The toy quadcopter is styled as a crab, and this is its right claw. It starts at the canopy's shoulder and sweeps forward and outward over the arm, to a tip near (−46,−60).

Positions are from the ground under the craft's centre, nose −y, right side −x.

- Canopy: flat flank at x −17.4.
- Canopy base: top at z 50, with a loose 1 mm trim plate on it that the claw must hold down. A 1.4 mm screw comes up at (−20,−9.3), and there is a 2.0 mm hole at (−19.8,−4.5).
- Arm: top at z 43.5, with a 2.0 mm hole at (−44,−48.5).
- A rotor sweeps over the claw from z 65 up.

It sticks out and gets knocked in every tumble. It should look armoured but weigh next to nothing. 60,000 a year.

Knocks decide the material: PP bends and comes back. The claw is an injection-moulded dome, open from below, with a skin of about 0.7 mm to keep it light. Its rim slopes down toward the nose, from the shoulder to the arm's top.

One boss lands on the trim plate at z 51, and its screw clamps plate and claw together. A screw alone would let the claw swing, so a peg beside it enters the base. The tip is more than 50 mm from the screw, and a second peg near it drops into the arm, which keeps the tip from wandering sideways. The inboard side is cut flat, 0.15 mm clear of the canopy's flank.

The armour is surface only: a ridge 2.4 mm wide and 0.7 mm high, nine rungs across it, and a fine crest on to the tip.

The model, in build123d:

```python
"""Claw right."""

import math
from bisect import bisect
from functools import cache
from itertools import accumulate
from build123d import *

WALL = 0.9
DRAFT = 0.7
ARM_TOP = 43.5
OVERHEAD = 70
PILOT = 1.1
BOSS = 3.2
PEG = 1.8
PEG_POST = 2.9
LEAD_IN = 0.3
BASE_TOP = 50
PLATE_TOP = BASE_TOP + 1
SKIN, PP_SKIN = 0.8, 0.72           # walls of the sculpted shells
FLANK = 17.4
CLAW_SCREW, CLAW_PEG = (20, -9.3), (19.8, -4.5)
CLAW_TIP_PEG = (44, -48.5)
CLAW_PLANE = (56.1, 0.208)
CLAW = [(10, -11, 10, -2, 1.5, 2), (16, -13.5, 16, 1.8, 5.8, 2.2), (21.5, -15.5, 26, -1.8, 5.8, 2.2), (26.5, -21, 36.5, -10.5, 5.7, 2.1), (30, -31, 44.3, -23.5, 5.4, 2),
        (35, -42.5, 48.4, -38.5, 4.6, 1.9), (40.6, -53, 49, -51, 3.2, 1.9), (44.6, -60.3, 47.8, -60, 1, 2)]
CLAW_RIDGE = [(12, -5.5), (25, -7, 18), (35, -18, 25), (38, -27)]
CLAW_RUNGS, CLAW_CREST = [0.52 + 0.055 * k for k in range(9)], [(37.7, -26.2), (42.2, -40, 60), (45.6, -56)]  # rungs: shares of the ridge's length


def tan(degrees):
    return math.tan(math.radians(degrees))


def box_outline(x0, x1, y0, y1, radius=0):
    return [(x0, y0, radius), (x1, y0, radius), (x1, y1, radius), (x0, y1, radius)]


def bends(corners, closed):
    """For each corner: its point, the ways in and out, its radius and the angle turned to the left."""
    points = [Vector(c[0], c[1]) for c in corners]
    for i, p in enumerate(points):
        way_in = (p - points[i - 1] if closed or i else points[1] - p).normalized()
        way_out = (points[(i + 1) % len(points)] - p).normalized() if closed or i < len(points) - 1 else way_in
        yield p, way_in, way_out, corners[i][2] if len(corners[i]) > 2 else 0, math.atan2(way_in.cross(way_out).Z, way_in.dot(way_out))


def inset(corners, by, closed=True):
    """The same line moved to its left: inward, for an outline that runs anticlockwise."""
    moved = []
    for p, way_in, way_out, radius, turn in bends(corners, closed):
        q = p + Vector(0, 0, 1).cross(way_in + way_out).normalized() * (by / math.cos(turn / 2))
        moved.append((q.X, q.Y, radius and max(radius - math.copysign(1, turn) * by, 0.1)))
    return moved


def line(corners, closed=True):
    """Straight lines through corners (x, y), rounded where a radius follows."""
    edges, ends = [], []
    for p, way_in, way_out, radius, turn in bends(corners, closed):
        reach = radius * math.tan(abs(turn) / 2)
        ends.append((p - way_in * reach, p + way_out * reach, way_in))
    for i, (start, end, way) in enumerate(ends):
        if (end - start).length > 1e-6:
            edges.append(Edge.make_tangent_arc(start, way, end))
        if closed or i < len(ends) - 1:
            edges.append(Edge.make_line(end, ends[(i + 1) % len(ends)][0]))
    return Wire(edges)


def tapered(corners, z0, z1, draft=DRAFT, at=None):
    """A prism from z0 that narrows toward z1; it has the given outline at the height `at`, or at z0."""
    rate = tan(draft) * math.copysign(1, z1 - z0)
    return Solid.make_loft([Pos(0, 0, z) * line(inset(corners, rate * (z - (z0 if at is None else at)))) for z in (z0, z1)], ruled=True)


def post(x, y, d, z0, z1, draft=DRAFT):
    """A round post or pocket that has the diameter d at its tip z1 and widens toward its root z0."""
    return Solid.make_cone(d / 2 + abs(z1 - z0) * tan(draft), d / 2, abs(z1 - z0), Plane((x, y, z0), z_dir=(0, 0, z1 - z0)))


def pin(x, y, d, z0, z1):
    return Solid.make_cylinder(d / 2, abs(z1 - z0), Plane((x, y, min(z0, z1))))


def lead_in(x, y, d, mouth, way):
    """A 45 degree cone at a mouth, which narrows to d along z (way 1) or against it (-1)."""
    return post(x, y, d, mouth, mouth + way * LEAD_IN, 45)


def pilot(x, y, mouth, end, d=PILOT):
    """The cored hole for a thread-forming screw."""
    return post(x, y, d - abs(end - mouth) * tan(DRAFT), mouth, end)


def under(profile, half, plane=Plane.XZ, floor=-30):
    """All that lies under a side profile, to `half` on each side of its plane."""
    face = Face(line([*profile, (profile[-1][0], floor), (profile[0][0], floor)]))
    return Solid.extrude(plane.offset(-half) * face, plane.z_dir * 2 * half)


def arch(a, b, high, fullness, lean=0.08, dip=0):
    """An upright domed section over the base line from a to b."""
    middle, half = (a + b) / 2, (b - a) / 2
    fine = []
    for k in range(201):
        c, s = math.cos(k * math.pi / 200), math.sin(k * math.pi / 200) * (0 < k < 200)
        rise = s ** (2 / fullness)
        across = (1 - lean * rise) * math.copysign(abs(c) ** (2 / fullness), c)
        fine.append(middle + half * across + Vector(0, 0, high * rise - dip * rise * max(0, 1 - (across / 0.7) ** 2) ** 2))
    run = [0, *accumulate((q - p).length for p, q in zip(fine, fine[1:]))]
    spots = [(bisect(run, s := run[-1] * k / 16) - 1, s) for k in range(1, 16)]
    points = [b, *(fine[i] + (fine[i + 1] - fine[i]) * ((s - run[i]) / (run[i + 1] - run[i])) for i, s in spots), a]
    ways = [(half * -lean + Vector(0, 0, way * high)).normalized() * (run[-1] / 16) for way in (1, -1)]
    return Wire([Edge.make_spline(points, ways, parameters=list(range(17)), scale=False), Edge.make_line(a, b)])


def even(rows, count):
    """Rows (two base points, height, ...) at even steps, on curves that never overshoot the given ones."""
    steps = [max(math.dist(a[0:2], b[0:2]), math.dist(a[3:5], b[3:5])) + abs(b[6] - a[6]) / 2 for a, b in zip(rows, rows[1:])]
    rates = [[(v - u) / h for u, v in zip(a, b)] for a, b, h in zip(rows, rows[1:], steps)]
    slopes = [rates[0], *([2 * p * q / (p + q) if p * q > 0 else 0 for p, q in zip(a, b)] for a, b in zip(rates, rates[1:])), rates[-1]]
    out = []
    for i in range(count):
        s, k = i * sum(steps) / (count - 1), 0
        while k < len(steps) - 1 and s > steps[k]:
            s, k = s - steps[k], k + 1
        t, h = s / steps[k], steps[k]
        out.append([(1 + 2 * t) * (1 - t) ** 2 * a + t * (1 - t) ** 2 * h * p + t * t * (3 - 2 * t) * b + t * t * (t - 1) * h * q for a, b, p, q in zip(rows[k], rows[k + 1], slopes[k], slopes[k + 1])])
    return out


def dome(rows, wall=0, count=16):
    """A loft through arches; with a wall, the room inside it, which ends where it gets too narrow."""
    rows = [(Vector(r[0:3]), Vector(r[3:6]), *r[6:]) for r in even(rows, count)]
    sections = []
    for k, (a, b, high, *form) in enumerate(rows):
        before, after, way = rows[max(k - 1, 0)], rows[min(k + 1, count - 1)], (b - a).normalized()
        ahead, sink = way.cross(Vector(0, 0, 1)).normalized(), Vector(0, 0, wall / 4)
        step_a, step_b = after[0] - before[0], after[1] - before[1]
        slant = lambda rise, step: min(math.hypot(1, rise / step.dot(ahead)), 2.2)
        a, b = a + way * wall * slant(step_a.dot(way), step_a) - sink, b - way * wall * slant(step_b.dot(way), step_b) - sink
        high += sink.Z - wall * slant((step_a + step_b).Z / 2 + after[2] - before[2], (step_a + step_b) / 2)
        if wall <= 0 or (b - a).dot(way) > 2.4 and high > 2:
            sections.append(arch(a, b, high, *form))
    return Solid.make_loft(sections)


def sloping(plane, lift=0):
    """All that lies under a plane that rises toward the tail."""
    return under([(y, plane[0] + plane[1] * y + lift) for y in (-90, 40)], 100, Plane.YZ)


def trim_dome(rows, level, wall):
    """A dome whose base lies 1 under its rim, at the heights that level(x, y) gives."""
    return dome([(ax, ay, level(ax, ay) - 1, bx, by, level(bx, by) - 1, high + 1, fullness) for ax, ay, bx, by, high, fullness in rows], wall)


@cache
def claw_room(wall):
    return trim_dome(CLAW, lambda x, y: CLAW_PLANE[0] + CLAW_PLANE[1] * y, wall)


def ridge(room, centre, width, high):
    """A raised band on a dome, along a line in plan."""
    band = [*inset(centre, -width / 2, closed=False), *reversed(inset(centre, width / 2, closed=False))]
    return room(-high) & tapered(band, 40, 66, 1, at=55)


def inboard():
    return tapered(box_outline(0, FLANK + 0.15, -70, 20), 30, 70, 0)


def peg_post(p, room, seat=BASE_TOP):
    """A post that stands on the canopy base or an arm, with a pointed peg in its hole"""
    return [post(*p, PEG_POST, OVERHEAD, seat) & room, pin(*p, PEG, seat - 1, seat + 0.5), lead_in(*p, PEG - 2 * LEAD_IN, seat - 1, -1)]


@cache
def make_claw_left():
    """A ridge with a ladder of rungs runs along its back, and on to the tip as a crest."""
    with BuildPart() as claw:
        add(claw_room(0))
        add([ridge(claw_room, CLAW_RIDGE, 2.4, 0.7), ridge(claw_room, CLAW_CREST, 0.9, 0.25)])
        spine = line(CLAW_RIDGE, closed=False)
        add([Plane(spine @ share, x_dir=spine % share) * tapered(box_outline(-0.35, 0.35, -0.8, 0.8), 40, 66, 0.6, at=56) & claw_room(-0.95) for share in CLAW_RUNGS])
        add([claw_room(PP_SKIN), sloping(CLAW_PLANE), inboard()], mode=Mode.SUBTRACT)
        # Screw boss and clocking peg
        for p, d, z in ((CLAW_SCREW, BOSS, PLATE_TOP), (CLAW_PEG, PEG, BASE_TOP - WALL)):
            add(post(*p, d - 0.1 * (d == PEG), OVERHEAD, z) & claw_room(SKIN / 2).fuse(sloping(CLAW_PLANE, 0.2)))
        add(peg_post(CLAW_TIP_PEG, claw_room(SKIN / 2).fuse(sloping(CLAW_PLANE, 0.2)), ARM_TOP))
        add(pilot(*CLAW_SCREW, PLATE_TOP, PLATE_TOP + 4), mode=Mode.SUBTRACT)
    return claw.part


shape = make_claw_left()
about = Plane.YZ

with BuildPart() as piece:
    add(shape.mirror(about) if about else shape)

result = piece.part
```
